One tumbler length for a pin-tumbler cylinder, about 133,000 a year over all codes. Measure everything from the core's axis, outward positive.

The pin slides in a 2.5 mm chamber of the core. With the right key in, it stands on a notch whose root is at −1.0 mm; the notch has 30° flanks and a 0.6 mm root radius. Its outer end then has to lie just inside the core's surface, at 4.975 mm, so that the core can turn while a sprung driver pin, its edge bevelled by 0.1 mm, rides on that surface. Allow for about 0.1 mm of error in length. Notch heights go in steps of 0.5 mm, and a key that is one step too high must leave the pin standing across the joint.

As the key slides in and out, its flanks lift the pin again and again. The chamber is dusted with graphite, with no oil.

Length is what counts here. The outer end is set 0.1 mm under the core's surface, at 4.875 mm, so the pin is 4.875 + 1.0 = 5.875 mm long. That leaves 0.1 mm for a pin that comes out long, but nothing for a short one: the driver already dips 0.1 mm into the chamber, as deep as its bevel, and any deeper its straight side would catch. So the length is toleranced +0.1/0 mm. A notch one step too high lifts the end 0.4 mm above the surface, and the core is blocked.

Heading can't hold such a length closely enough, so the pin is turned on an automatic lathe, from free-cutting brass C360. The diameter is 2.45 mm, for 0.05 mm of play in the chamber.

The inner end is a cone 0.9 mm long with a 0.3 mm flat. Its sides slope at about 40°, steeper than the notch's 30° flanks, so the point reaches the root and doesn't hang on the flanks. They also let the key lift the pin as it slides. The outer end has a crown 0.2 mm high, because the core's surface is round: the rim of a flat end would lie 5.03 mm from the axis, outside that surface, and jam the core. The crown also helps the driver to slide across it as the core turns.

The model, in OpenSCAD:

```openscad
// Medium key pin. From its point on the notch, at z = 0, to its crown just under the core's surface. The core's axis is at z = 1.

$fn = 96;

core_d = 10;
running = 0.05;
tumbler_d = 2.45;
point_r = 0.15;
point_l = 0.9;
crown = 0.2;
crown_sunk = 0.1; // on the right key, the pins' crowns lie this far under the core's surface
// this lock's code, and the heights over the core's axis
code = [1, 3, 2, 0, 1];
cut_heights = [-1.5, -1, -0.5, 0];
core_r = (core_d - running) / 2;
crown_x = core_r - crown_sunk;
notches = [for (cut = code) cut_heights[cut]];
notch = notches[0];

r = tumbler_d / 2;
length = crown_x - notch;
crown_r = (r^2 + crown^2) / (2 * crown); // the crown's sphere, centred on the pin's axis
crown_angle = asin(r / crown_r);
crown_steps = 16;

module pin() {
    rotate_extrude()
        polygon(concat(
            [[0, 0], [point_r, 0], [r, point_l]],
            [for (i = [0 : crown_steps])
                let (a = crown_angle * (1 - i / crown_steps))
                [crown_r * sin(a), length - crown_r + crown_r * cos(a)]]
        ));
}

pin();
```
